- Cools five power devices on a power supply's board: 9, 6, 2, 2 and 2 W. Air flows along it, about 3 l/s through the whole case.
- Datum, mm: x to the right from the face that carries the devices, y along the air path from the sink's front end, z up from the board.
- Devices: M3 screws at z 17, y 11.5, 29, 41, 53 and 64. The screws reach up to 5.3 past the face. Devices are up to 4.6 thick and 21 high. Their solder pads lie round x -2.5.
- Room: y -2 to 73; z up to 31.7; a choke's face at x -7.
- Capacitor, 25 across, lying along y: axis x 26, z 12.5, from y 10.5 to 60.5.
- Two 2 mm solder pins carry it, at x 3.1, y 17 and 56.
- A temperature sensor on the board at x 8.2, y 52.5 needs a flat face 1.5 above the board.
- 200,000 a year.

With 21 W to shed and air along one axis, a constant section with lengthwise fins is the natural form. It is extruded in 6063-T6, sawn to 72, then drilled and tapped.

The 5 thick spine gives the M3 screws their thread and spreads the heat. Fins are 1 thick at 3.2 pitch. The lower ones end at x 11.5, which is 2 short of the capacitor. Above the devices there is room on both sides, so the upper fins reach from x -4.5 to 14.5, and the top one runs to x 28 over the capacitor.

A wider gap of 4.1 is left between the fins at z 17, where the screw tips come through. The lowest fin's underside is at 1.5, the face the sensor needs. The foot is cut back by 1.2 x 3.5 on the device side, for distance from the solder pads.

The surface is about 0.018 m². At an assumed 35 W/m²K, 21 W warms the sink about 33 K above the air, a figure to be measured.

CAD program (CadQuery, mm):

```python
"""Heat sink."""

import cadquery as cq

SINK_AT, SINK_LENGTH, SINK_HEIGHT, SPINE, SINK_PIN_DEPTH = (26, 56), 72, 30, 5, 6
REBATE = (1.2, 3.5)  # keeps the sink's foot 2.5 from the devices' pads
FIN, FIN_PITCH, LOWEST_FIN, FIN_TIP, UPPER_FINS, ROOF = 1, 3.2, 1.5, 11.5, (-4.5, 14.5), 28
DEVICE_X = SINK_AT[0]
DEVICE_HOLE = 17
LEADS = {  # the leads' diameter, and their places in pin order
    "Sink pin": (2, [(0, 0)]),
}
PLACES = {
    "Bridge": [(DEVICE_X, 67.5)],
    "Boost MOSFET": [(DEVICE_X, 85)],
    "MOSFET": [(DEVICE_X, y) for y in (109, 120)],
    "Boost diode": [(DEVICE_X, 97)],
    "Sink pin": [(SINK_AT[0] + (REBATE[0] + SPINE) / 2, y) for y in (73, 112)],
}
DEVICE_Y = [y for name in ("Bridge", "Boost MOSFET", "MOSFET", "Boost diode") for _, y in PLACES[name]]


def sink_body():
    """The profile, about the foot of the face that carries the devices. The screws' tips lie between the two sets of fins."""
    top = SINK_HEIGHT - FIN
    fins = [(LOWEST_FIN + n * FIN_PITCH, SPINE, FIN_TIP) for n in range(5)] + [(top - 3 * FIN_PITCH, SPINE, FIN_TIP)]
    fins += [(top - n * FIN_PITCH, *UPPER_FINS) for n in (2, 1)] + [(top, UPPER_FINS[0], ROOF)]
    body = (
        cq.Workplane("XY")
        .box(SPINE, SINK_LENGTH, SINK_HEIGHT, centered=False)
        .cut(cq.Workplane("XY").box(REBATE[0], SINK_LENGTH, REBATE[1], centered=False))
    )
    for z, start, end in fins:
        fin = cq.Workplane("XY", origin=(start, 0, z)).box(end - start, SINK_LENGTH, FIN, centered=False)
        body = body.union(fin)
    return body.edges("|Y").fillet(0.4)


device_holes = (
    cq.Workplane("YZ")
    .pushPoints([(y - SINK_AT[1], DEVICE_HOLE) for y in DEVICE_Y])
    .circle(1.5)
    .extrude(SPINE + 1)
)
pin_holes = (
    cq.Workplane("XY")
    .pushPoints([(x - SINK_AT[0], y - SINK_AT[1]) for x, y in PLACES["Sink pin"]])
    .circle(LEADS["Sink pin"][0] / 2)
    .extrude(SINK_PIN_DEPTH)
)

result = sink_body().cut(device_holes).cut(pin_holes)
```
